In a robot's forearm drive, a motor pinion turns the hollow input shaft of a strain wave reducer. This is the gear on that shaft.

Datum: the shaft's end face; distances run away from the reducer.

- Shaft end: a flange 54 mm across and 6.5 mm thick, with six M4 threads on a 45 mm circle. The reducer's fixed housing begins at -7 mm, on the reducer's side of the end face.
- Pinion: 40 teeth, module 1.5, 20°, hardened, on an axis 78 mm off. Its teeth reach from 28.5 to 42.5 mm. The ratio is 1.6 to 1.
- A sleeve 30 mm across passes through the middle at a different speed and must not touch.
- Chamber: 104 mm across, ending at 44.5 mm.
- Up to 2,275 rpm; peak torque 4.3 N m, both ways; greased.
- Annual quantity: 1,000.

The ratio gives 64 teeth, which at module 1.5 fit the 78 mm centres. The tip circle of 99 mm clears the chamber by 2.5 mm.

The pinion works well behind the shaft's end, so the gear is a ring of teeth on a long hub of 62 mm. The teeth lie from 27 to 39 mm, of which 10.5 mm meet the pinion, and 5.5 mm stay free to the chamber's end. Tooth force is only 4.3/0.048 = 90 N, so speed and wear choose the steel: 42CrMo4, hobbed to size and induction-hardened. Each tooth is 0.08 mm thin, because it is not ground afterwards.

A ground register, 3 mm deep, slips over the 54 mm flange and centres the gear. Six M4 x 40 screws run through the hub, their heads sunk 4 mm and flush. The 34 mm bore leaves 2 mm all round the sleeve.

CAD program (CadQuery, mm):

```python
"""J4 gear."""

import math
import cadquery as cq

SLIP = 0.04  # a spigot is so much smaller than its bore


def polar(radius, angle):
    return radius * math.cos(math.radians(angle)), radius * math.sin(math.radians(angle))


J4_MODULE = 1.5
J4_WHEEL_TEETH = 64
J4_WHEEL_W = 12
J4_HUB = 39

BACKLASH = 0.08


def gear_outline(plane, module, teeth, backlash):
    """Involute teeth of 20 degrees, one of them on +x."""
    pitch = module * teeth / 2
    base, tip, root = pitch * math.cos(math.radians(20)), pitch + module, pitch - 1.25 * module

    def half(radius):
        angle = math.acos(min(base / radius, 1))
        return math.degrees((math.pi / 2 - backlash / module) / teeth + math.tan(math.radians(20)) - math.radians(20) - math.tan(angle) + angle)

    middle = (2 * root + tip) / 3
    shape = plane.moveTo(*polar(root, -half(root)))
    for k in range(teeth):
        a = 360 * k / teeth
        if k > 0:
            shape = shape.lineTo(*polar(root, a - half(root)))
        shape = (
            shape.threePointArc(polar(middle, a - half(middle)), polar(tip, a - half(tip)))
            .lineTo(*polar(tip, a + half(tip)))
            .threePointArc(polar(middle, a + half(middle)), polar(root, a + half(root)))
        )
    return shape.close()


teeth = gear_outline(
    cq.Workplane("XY", origin=(0, 0, J4_HUB - J4_WHEEL_W)), J4_MODULE, J4_WHEEL_TEETH, BACKLASH
).extrude(J4_WHEEL_W)
recess = cq.Workplane("XY", origin=(0, 0, -3)).circle(27 + SLIP / 2).extrude(3)

gear = (
    cq.Workplane("XY", origin=(0, 0, -3))
    .circle(31)
    .extrude(J4_HUB + 3)
    .union(teeth)
    .cut(recess)
    .faces(">Z")
    .workplane(origin=(0, 0, J4_HUB))
    .hole(2 * 17)
)
gear = gear.faces("<Z").edges().chamfer(0.5)
gear = gear.edges(cq.selectors.NearestToPointSelector((0, 0, J4_HUB))).chamfer(0.5)

# M4 screws, their heads sunk in counterbores
gear = (
    gear.faces(">Z")
    .workplane(origin=(0, 0, J4_HUB))
    .polarArray(45 / 2, 0, 360, 6)
    .cboreHole(4.5, 8, J4_HUB - 35)
)

result = gear
```
